In a two-stage camera mast, one motor-driven screw must lift the lower stage by 300 mm and also turn a second, hollow screw that rides up with it. Count heights from the lower face of its 6000 bearing (10 × 26 × 8), whose outer ring rests on a plate and is held down by the mast's foot above it; both leave a 21 mm hole round the screw. Below, the motor's hollow output has an 8 mm bore, 7 mm over its flat, and reaches from −36 to −6 mm. A bronze Tr14 × 3 nut, 20.5 mm long, travels with its lower end between 32.5 and 332.5 mm. A sliding hub above it carries a 4 mm wide, 14 mm long key whose inner face lies 4.5 mm from the axis; the key's middle travels from 75 to 375 mm. A loose collar, 16.4 mm across with a 4.5 mm hole, must stop the hub's top at 385 mm. The load is 250 N downward, up to 600 N upward when the lift runs onto its lower stop, and 1 N m, in damp air. We need 60 a year.

Damp air and a sliding key call for stainless, so I use 304. The Tr14 × 3 thread is rolled up from 12.5 mm rod, its pitch diameter, and the ends are then turned.

The thread runs from 24 to 385 mm. Below it the plain 12.5 mm rod ends in a shoulder at 8 mm, which passes the 250 N to the bearing's inner ring. The 10 mm seat has a circlip groove just under the bearing, so the screw can't be lifted out. The last 25 mm are 7.97 mm thick, with a flat for the motor.

A keyway 4.1 mm wide and 2.7 mm deep lets the hub slide while it turns. Its floor lies 4.3 mm from the axis, 0.2 under the key and only 0.95 below the thread's root. It starts under the key's lowest place and is open at the top, so hub and key go on from there. It and the motor's flat are milled in one set-up.

An M4 thread in the top end, 11 mm deep, holds the stop collar.

The model, in build123d:

```python
"""Lift spindle, upright. The bearing's lower face, from which the brief counts heights, is at z = 230 (FOOT_Z)."""

import math
from build123d import *

UP = (0, 0, 1)
DOWN = (0, 0, -1)
FRONT = (0, -1, 0)
PITCH = {3: 0.5, 4: 0.7, 5: 0.8, 6: 1.0, 8: 1.25}  # ISO 261 coarse threads
B6000 = (10, 26, 8)
TUB_TOP = 221
FLOOR_T = 3
FLOOR_Z = TUB_TOP + FLOOR_T
STROKE = 300
LEAD = 3
MIDDLE_Z = (262, 809)
INNER_Z = (302, 875)
KEYWAY_W = 3.7
KEYWAY_DEPTH = 1.5
FOOT_T = 6
FOOT_Z = FLOOR_Z + FOOT_T
SPINDLE_D = 14


def at(point, axis=UP, across=None):
    """A place whose z points along axis."""
    return Plane(point, x_dir=across, z_dir=axis).location


def post(d, z0, z1, places=((0, 0),), mode=Mode.ADD):
    """Cylinders along z."""
    with Locations(*[(x, y, (z0 + z1) / 2) for x, y in places]):
        Cylinder(d / 2, abs(z1 - z0), mode=mode)


def block(x, y, z, radius=0, mode=Mode.ADD):
    """A box between pairs of coordinates, its upright edges rounded."""
    with BuildSketch(Plane.XY.offset(min(z))) as plan:
        with Locations((sum(x) / 2, sum(y) / 2)):
            size = abs(x[1] - x[0]), abs(y[1] - y[0])
            RectangleRounded(*size, radius) if radius else Rectangle(*size)
    extrude(plan.sketch, abs(z[1] - z[0]), mode=mode)


def pins(d, length, axis, *starts, mode=Mode.ADD):
    """Cylinders from points along an axis."""
    with Locations(*[at(p, axis) for p in starts]):
        Cylinder(d / 2, length, align=(Align.CENTER, Align.CENTER, Align.MIN), mode=mode)


def holes(d, depth, axis, *starts):
    pins(d, depth, axis, *starts, mode=Mode.SUBTRACT)


def tapped(d, depth, axis, *starts):
    """Blind threads, drilled three pitches deeper."""
    holes(d, depth, axis, *starts)
    holes(d - PITCH[d], depth + 3 * PITCH[d], axis, *starts)


def chamfered(profile):
    """The (diameter, z) corners of a turned profile; a third number chamfers that corner."""
    out = []
    for k, (d, z, *size) in enumerate(profile):
        if not size:
            out.append((d, z))
            continue
        for other in (profile[k - 1], profile[(k + 1) % len(profile)]):
            dr, dz = (other[0] - d) / 2, other[1] - z
            f = size[0] / math.hypot(dr, dz)
            out.append((d + 2 * dr * f, z + dz * f))
    return out


def outline(points, plane=Plane.XY):
    """A polygon; a third number rounds that corner."""
    flat = [p[:2] for p in points]
    area = sum(a[0] * b[1] - a[1] * b[0] for a, b in zip(flat, flat[1:] + flat[:1]))
    with BuildSketch(plane) as shape:
        Polygon(*(flat if area > 0 else flat[::-1]), align=None)
        for x, y, *radius in points:
            if radius:
                fillet(shape.vertices().sort_by_distance((x, y, 0))[0], radius[0])
    return shape.sketch


def half_section(profile):
    return outline([(d / 2, z) for d, z in chamfered(profile)], Plane.XZ)


def keyway(d, ends, width=KEYWAY_W, depth=KEYWAY_DEPTH):
    with BuildSketch(Plane((0, d / 2, sum(ends) / 2), x_dir=UP, z_dir=FRONT)) as slot:
        SlotCenterToCenter(ends[1] - ends[0], width)
    extrude(slot.sketch, depth, mode=Mode.SUBTRACT)


THRUST_Z = INNER_Z[0] - 12
HUB_FLANGE_Z = THRUST_Z + 5
SPIGOT_L = 20
HUB_TOP = HUB_FLANGE_Z + SPIGOT_L
SPINDLE_TOP = HUB_TOP + STROKE
SPINDLE_KEYWAY = (4.1, 2.7)
SPINDLE_KEYWAY_Z = (HUB_FLANGE_Z, SPINDLE_TOP + SPINDLE_KEYWAY[0])
MOTOR_END, MOTOR_END_Z = (8, 7), (FLOOR_Z - 24, FLOOR_Z + 1)  # the lift motor's bore: diameter, and over its flat
SPINDLE_GROOVE = (9.6, FOOT_Z - 1.1, FOOT_Z)  # DIN 471, 10 x 1
SPINDLE_SHOULDER_Z, SPINDLE_THREAD_Z, COLLAR_THREAD = FOOT_Z + B6000[2], MIDDLE_Z[0] - 8, 11
SPINDLE_BLANK_D = SPINDLE_D - LEAD / 2  # the thread is rolled up from its pitch diameter
LIFT_SPINDLE = [
    (0, MOTOR_END_Z[0]), (MOTOR_END[0] - 0.03, MOTOR_END_Z[0], 0.6), (MOTOR_END[0] - 0.03, MOTOR_END_Z[1]), (B6000[0] + 0.01, MOTOR_END_Z[1], 0.5),
    (B6000[0] + 0.01, SPINDLE_SHOULDER_Z), (SPINDLE_BLANK_D, SPINDLE_SHOULDER_Z, 0.2), (SPINDLE_BLANK_D, SPINDLE_THREAD_Z), (SPINDLE_D, SPINDLE_THREAD_Z),
    (SPINDLE_D, SPINDLE_TOP, 1), (0, SPINDLE_TOP),
]

with BuildPart() as spindle:
    revolve(half_section(LIFT_SPINDLE), Axis.Z)
    post(SPINDLE_D, *SPINDLE_GROOVE[1:], mode=Mode.SUBTRACT)
    post(*SPINDLE_GROOVE)
    block((-SPINDLE_D / 2, SPINDLE_D / 2), (MOTOR_END[1] - MOTOR_END[0] / 2 - 0.03, SPINDLE_D / 2), MOTOR_END_Z, mode=Mode.SUBTRACT)
    keyway(SPINDLE_D, SPINDLE_KEYWAY_Z, *SPINDLE_KEYWAY)
    tapped(4, COLLAR_THREAD, DOWN, (0, 0, SPINDLE_TOP))

result = spindle.part
```
